Floor of a servo's gearbox, with motor and potentiometer below and gears above. Datum: underside, middle of the 40.5 x 20 case; mm.

- Motor, x = -10.4: face at z 0, boss 5 x 1.2, M1.6 screws at y ±5.5, pinion 4.1 across up to z 4.65.
- First wheel, x = -1.4: 15 across, z 3.3 to 4.5, meshing with that pinion. Its pin's bush (3.2 x 1.6) has its mouth at z 2.9.
- Second gear, above the motor: same bush, mouth at z 7.85, 20 N sideways. Its bell is 7.4 inside.
- Output, x = 9.6: bearing 8 x 2.5, top at z 2.9, 115 N. Potentiometer face at z -0.6, nose 6.6, 1.6 mm screws at y ±6.6.
- Corners (±17.5, ±7.25): 2 mm screws; 4.1 seats below; at y -7.25, cover dowels 3.8 x 1.5 from z 3.3.
- Cover: stands on the deck at z 3.3, walls 1.2 thick.
- Damp air; 20,000 yearly.

Every gear axis depends on this piece, so it is moulded in PBT-GF30, which keeps its size in damp air. Ground pins in the mould form the seats, and nothing is bored afterwards.

The second gear needs a bearing above the motor pinion, so a tower 6.8 mm across stands over it, inside the bell. The first wheel reaches to 1.5 mm from the motor's axis, so the tower is open on that side up to z 4.9. Its roof is trimmed there to about 2.4 mm from the axis. The wheel can then drop in 1.5 mm off its place and slide under.

The floor is 1.4 mm thick. The motor's boss fits a 5.04 mm pilot, and the bearing a seat of 7.98 mm for a light press. One dowel seat is round and the other a slot, both with 0.02 mm of play, so an error of up to 0.1 mm in their pitch doesn't jam the cover. Lips 0.9 mm high close the joint, and spigots locate the deck on the layer below.

The part in build123d (millimetres):

```python
"""Gear deck."""

import math
from collections import namedtuple
from build123d import *

LENGTH, WIDTH, CORNER_R = 40.5, 20, 1.0
WALL, DRAFT, OUTER_DRAFT = 1.2, 1, 0.7
INSIDE_R = 0.3
DECK_H = 3.3
LEAD_IN = 0.3
EDGE_BREAK = 0.15
SCREW_INSET = 2.75
SCREW_X, SCREW_Y = LENGTH / 2 - SCREW_INSET, WIDTH / 2 - SCREW_INSET
CORNERS = [(sx * SCREW_X, sy * SCREW_Y) for sx in (-1, 1) for sy in (-1, 1)]
SCREW_CLEAR_D = 2.2
SPIGOT_D = 3.8
SPIGOT_H = 0.9
DOWEL_H, DOWEL_PLAY, DOWEL_SLOT, DOWEL_BLOCK_R = 1.5, 0.02, 0.2, 2.7  # two hollow dowels of the cover, round the screws of one side
DOWELS = [(x, y) for x, y in CORNERS if y < 0]
Gear = namedtuple("Gear", "module teeth shift backlash")  # backlash comes off the teeth of each gear, least where the horn feels it most
MOTOR_PINION, FIRST_WHEEL = Gear(0.3, 11, 0.4, 0.02), Gear(0.3, 49, -0.4, 0.02)  # 0.3 is the finest hob
THIRD_PINION, OUTPUT_WHEEL = Gear(0.5, 12, 0.3, 0.01), Gear(0.5, 32, -0.3, 0.02)
X_OUTPUT = 9.6
X_MIDDLE = X_OUTPUT - OUTPUT_WHEEL.module * (THIRD_PINION.teeth + OUTPUT_WHEEL.teeth) / 2
X_MOTOR = X_MIDDLE - FIRST_WHEEL.module * (MOTOR_PINION.teeth + FIRST_WHEEL.teeth) / 2
MOULDED_GAP = 0.25
LIGHT_PRESS = 0.02
BUSH_D = 3.2
BUSH_LEAD_IN = 0.2
BUSH_POCKET = 1.7
BUSH_BOSS_D = 5.6
LOWER_BEARING = (5, 8, 2.5)  # MR85
MOTOR_BOSS_D = 5
MOTOR_SCREW_Y = 5.5
MOTOR_CLEAR_D = 2.0  # lets the motor, already soldered to its control board, sit turned by up to 2 degrees
POT_NOSE_D = 6.6
POT_SCREW_Y = 6.6
POT_PILOT_D = 1.25
DECK_FLOOR, DECK_RIM = 1.4, 2.1
DECK_BOSS_H = 2.9
LIP_T, LIP_H, LIP_PLAY, LIP_LONG, LIP_SHORT = 0.8, 0.9, 0.1, 29, 9
TOWER_D, TOWER_ROOM_H, TOWER_H, TOWER_WINDOW_X = 6.8, 4.9, 7.85, 1.3
POT_PAD_H, POT_BOSS_D, POT_BOSS_H, POT_PILOT_DEPTH = 0.6, 3.4, 4.0, 3.8
DIE_R = 0.4
Seat = namedtuple("Seat", "name x d mouth depth")  # a negative depth goes down
MOTOR_PILOT_D, POT_NOSE_SEAT_D = MOTOR_BOSS_D + 0.04, POT_NOSE_D + 0.1
PINION_ROOM_R = MOTOR_PILOT_D / 2
DECK_SEATS = [
    Seat("tower bush", X_MOTOR, BUSH_D, TOWER_H, -BUSH_POCKET),
    Seat("middle bush", X_MIDDLE, BUSH_D, DECK_BOSS_H, -BUSH_POCKET),
    Seat("lower bearing", X_OUTPUT, LOWER_BEARING[1] - LIGHT_PRESS, DECK_BOSS_H, -LOWER_BEARING[2]),
    Seat("potentiometer pilot", X_OUTPUT, POT_NOSE_SEAT_D, -POT_PAD_H, 1.5),
    Seat("motor pilot", X_MOTOR, MOTOR_PILOT_D, 0, DECK_FLOOR)]
ON_BASE = (Align.CENTER, Align.CENTER, Align.MIN)


def level(z):
    return Plane.XY.offset(z)


def turned(points):
    """Half section (radius, z) of a round piece."""
    with BuildSketch(Plane.XZ, mode=Mode.PRIVATE) as section:
        Polygon(*points, align=None)
    return section.sketch


def corner_blocks(radius):
    """Four blocks that fill the case's corners and are rounded about the screws."""
    size = 4 * SCREW_INSET
    with BuildSketch(mode=Mode.PRIVATE) as blocks:
        with Locations([(x + math.copysign(size / 2 - radius, x), y + math.copysign(size / 2 - radius, y)) for x, y in CORNERS]):
            RectangleRounded(size, size, radius)
    return blocks.sketch


def room_outline(wall, boss_r):
    """The inside of a case layer, between its walls and corner bosses."""
    with BuildSketch(mode=Mode.PRIVATE) as room:
        Rectangle(LENGTH - 2 * wall, WIDTH - 2 * wall)
        add(corner_blocks(boss_r), mode=Mode.SUBTRACT)
        fillet([v for v in room.vertices() if abs(v.X) > LENGTH / 2 - wall - 0.01 or abs(v.Y) > WIDTH / 2 - wall - 0.01], DIE_R)
    return room.sketch


def spigot_section(z, way, height=SPIGOT_H):
    """A locating spigot with its lead-in, standing up or down from z."""
    r, tip = SPIGOT_D / 2, z + way * height
    return [(0, z), (r, z), (r, tip - way * LEAD_IN), (r - LEAD_IN / 2, tip), (0, tip)]


def pocket_section(d, mouth, depth, lead_in=LEAD_IN / 2):
    """A round pocket with its lead-in; a negative depth goes down from the mouth."""
    return [(0, mouth), (d / 2 + lead_in, mouth), (d / 2, mouth + math.copysign(lead_in, depth)), (d / 2, mouth + depth), (0, mouth + depth)]


def round_form(points):
    with BuildPart(mode=Mode.PRIVATE) as form:
        revolve(turned(points), Axis.Z)
    return form.part


def seat_form(seat):
    return Pos(seat.x, 0) * round_form(pocket_section(seat.d, seat.mouth, seat.depth, BUSH_LEAD_IN if seat.d == BUSH_D else LEAD_IN))


def tower_room_section():
    """The room of the motor pinion, drafted from the motor's pilot up."""
    return [(0, 0), (PINION_ROOM_R, 0), (PINION_ROOM_R, DECK_FLOOR), (PINION_ROOM_R - 0.05, TOWER_ROOM_H), (0, TOWER_ROOM_H)]


with BuildPart() as deck:
    # Tray with a rim and corner blocks
    with BuildSketch():
        RectangleRounded(LENGTH, WIDTH, CORNER_R)
    extrude(amount=DECK_H, taper=OUTER_DRAFT)
    chamfer(deck.faces().sort_by(Axis.Z)[-1].edges(), EDGE_BREAK)
    with BuildSketch(level(DECK_FLOOR)):
        add(room_outline(DECK_RIM, DOWEL_BLOCK_R))
    extrude(amount=DECK_H, mode=Mode.SUBTRACT)
    fillet(deck.faces().filter_by(Plane.XY).sort_by(Axis.Z)[1].edges(), INSIDE_R)
    # Lips that guide the cover and shut its joint, spigots that locate the deck on the layer below
    lip_in = WALL + LIP_PLAY + LIP_T / 2
    with BuildSketch(level(DECK_H)):
        with GridLocations(0, WIDTH - 2 * lip_in, 1, 2):
            Rectangle(LIP_LONG, LIP_T)
        with GridLocations(LENGTH - 2 * lip_in, 0, 2, 1):
            Rectangle(LIP_T, LIP_SHORT)
    extrude(amount=LIP_H)
    lip_tops = deck.edges().group_by(Axis.Z)[-1]
    chamfer([e for e in lip_tops if e.length > 2 * LIP_T and min(LENGTH / 2 - abs(e.center().X), WIDTH / 2 - abs(e.center().Y)) < lip_in], LEAD_IN)
    with Locations(CORNERS):
        add(round_form(spigot_section(0, -1)))
        Cylinder(SCREW_CLEAR_D / 2, 3 * DECK_H, mode=Mode.SUBTRACT)
    # Seats of the cover's dowels, with their lead-ins: a slot at the motor's end, and a round one beside the output
    for d, depth, taper in ((SPIGOT_D + DOWEL_PLAY, DOWEL_H + MOULDED_GAP, 0), (SPIGOT_D + 2 * EDGE_BREAK, LEAD_IN, 30)):
        with BuildSketch(level(DECK_H)):
            with Locations(DOWELS[0]):
                SlotCenterToCenter(DOWEL_SLOT, d)
            with Locations(DOWELS[1]):
                Circle(d / 2)
        extrude(amount=-depth, taper=taper, mode=Mode.SUBTRACT)
    # Tower that carries the second gear over the motor pinion, open toward the first wheel
    with Locations((X_MOTOR, 0, DECK_FLOOR)):
        Cone(TOWER_D / 2 + 0.1, TOWER_D / 2, TOWER_H - DECK_FLOOR, align=ON_BASE)
    with BuildSketch(level(DECK_FLOOR)), Locations((X_MOTOR, 0)):
        with Locations((TOWER_WINDOW_X, 0)):
            Rectangle(TOWER_D / 2, 1.5 * TOWER_D, align=(Align.MIN, Align.CENTER))
    extrude(amount=TOWER_ROOM_H - DECK_FLOOR, mode=Mode.SUBTRACT)
    with BuildSketch(level(TOWER_ROOM_H)), Locations((X_MOTOR, 0)):
        with Locations((TOWER_WINDOW_X, 0)):
            Rectangle(TOWER_D / 2, 1.5 * TOWER_D, align=(Align.MIN, Align.CENTER))
    extrude(amount=TOWER_H, taper=-DRAFT, mode=Mode.SUBTRACT)
    with Locations((X_MOTOR, 0, TOWER_ROOM_H)):
        Cone(PINION_ROOM_R - 0.06, PINION_ROOM_R - 0.11, TOWER_H - TOWER_ROOM_H, align=ON_BASE)
    with Locations((X_MOTOR, 0)):
        add(round_form(tower_room_section()), mode=Mode.SUBTRACT)
        with GridLocations(0, 2 * MOTOR_SCREW_Y, 1, 2):
            Cylinder(MOTOR_CLEAR_D / 2, DECK_FLOOR, align=ON_BASE, mode=Mode.SUBTRACT)
    # Boss for the middle bush
    with Locations((X_MIDDLE, 0)):
        Cylinder(BUSH_BOSS_D / 2, DECK_BOSS_H, align=ON_BASE)
    # Boss of the MR85 bearing, and under it the pad and screw bosses of the potentiometer
    with Locations((X_OUTPUT, 0, -POT_PAD_H)):
        Cylinder(LOWER_BEARING[1] / 2 + WALL, POT_PAD_H + DECK_BOSS_H, align=ON_BASE)
        with GridLocations(0, 2 * POT_SCREW_Y, 1, 2):
            Cylinder(POT_BOSS_D / 2, POT_PAD_H + POT_BOSS_H, align=ON_BASE)
            add(round_form(pocket_section(POT_PILOT_D, 0, POT_PILOT_DEPTH)), mode=Mode.SUBTRACT)
    for seat in DECK_SEATS:
        add(seat_form(seat), mode=Mode.SUBTRACT)

result = deck.part
```
